Six oil pipes run in a stack, 28 mm apart in height, from the top of a portal down to its side. Three have straight ends. Design the other three, so that a spanner fits every union. Six a year.

Datum is the pipe's centre in the upper clamp; x is across, y rearward, z up. There it runs along y. A strap holds it at x = 620, y = −83, z = −387, on a 32° slope. Two lower clamps hold it along y again at x = 1,240, z = −775, y = 875 and 1,265.

Hoses take over at y = 130 above and y = 1,385 below, level with the straight neighbours. The pipe is 20 mm outside, to suit the clamps. Union nuts measure 36 mm across flats. Oil: 30 L/min at up to 12 MPa.

Nuts of 36 mm cannot sit side by side at 28 mm pitch. So this pipe turns aside at both ends, by 75 mm at 45°, while its neighbours run straight on. Every second union then stands clear.

All four bends lie in one plane, tilted 32°: 45°, 90°, 90° and 45°. The pipe can be bent flat on the bench and checked against a drawing on the table. One bend radius of 50 mm, 2.5 times the diameter, needs one former. Each end keeps 85 mm of straight tube for its nut and cutting ring.

The wall is 2 mm. Hoop stress is 12 × 16 / (2 × 2) = 48 MPa, and 30 L/min through the 16 mm bore flows at 2.5 m/s. Soft hydraulic tube in S235 bends cold without trouble.

The part in CadQuery (millimetres):

```python
"""Cranked oil pipe, drawn flat in the plane of its bends.

The origin is the sharp upper corner of the centre line, at y = -83 from the brief's datum.
Here x runs down the 32 degree slope, and y rearward. PIPE_X and PIPE_Y are places on the portal; only their differences count.
"""

import math
import cadquery as cq

PIPE = (20, 2)
PIPE_BEND = 50
PIPE_SLOPE = 32
PIPE_X = (72, 1312)
PIPE_Y = (-1465, -1678, -210)
PIPE_CRANK = 75


def pipe_corners(crank=0):
    run, upper, lower = (PIPE_X[1] - PIPE_X[0]) / math.cos(math.radians(PIPE_SLOPE)), PIPE_Y[0] - PIPE_Y[1], PIPE_Y[2] - PIPE_Y[1]
    corners = [cq.Vector(0, upper - crank), cq.Vector(), cq.Vector(run, 0), cq.Vector(run, lower - crank)]
    return [cq.Vector(-crank, upper), *corners, cq.Vector(run + crank, lower)] if crank else corners


corners = pipe_corners(PIPE_CRANK)

path = cq.Wire.makePolygon(corners).fillet(PIPE_BEND)

pipe = (
    cq.Workplane(cq.Plane(origin=corners[0], normal=corners[1] - corners[0]))
    .circle(PIPE[0] / 2)
    .circle(PIPE[0] / 2 - PIPE[1])
    .sweep(path)
)

result = pipe
```
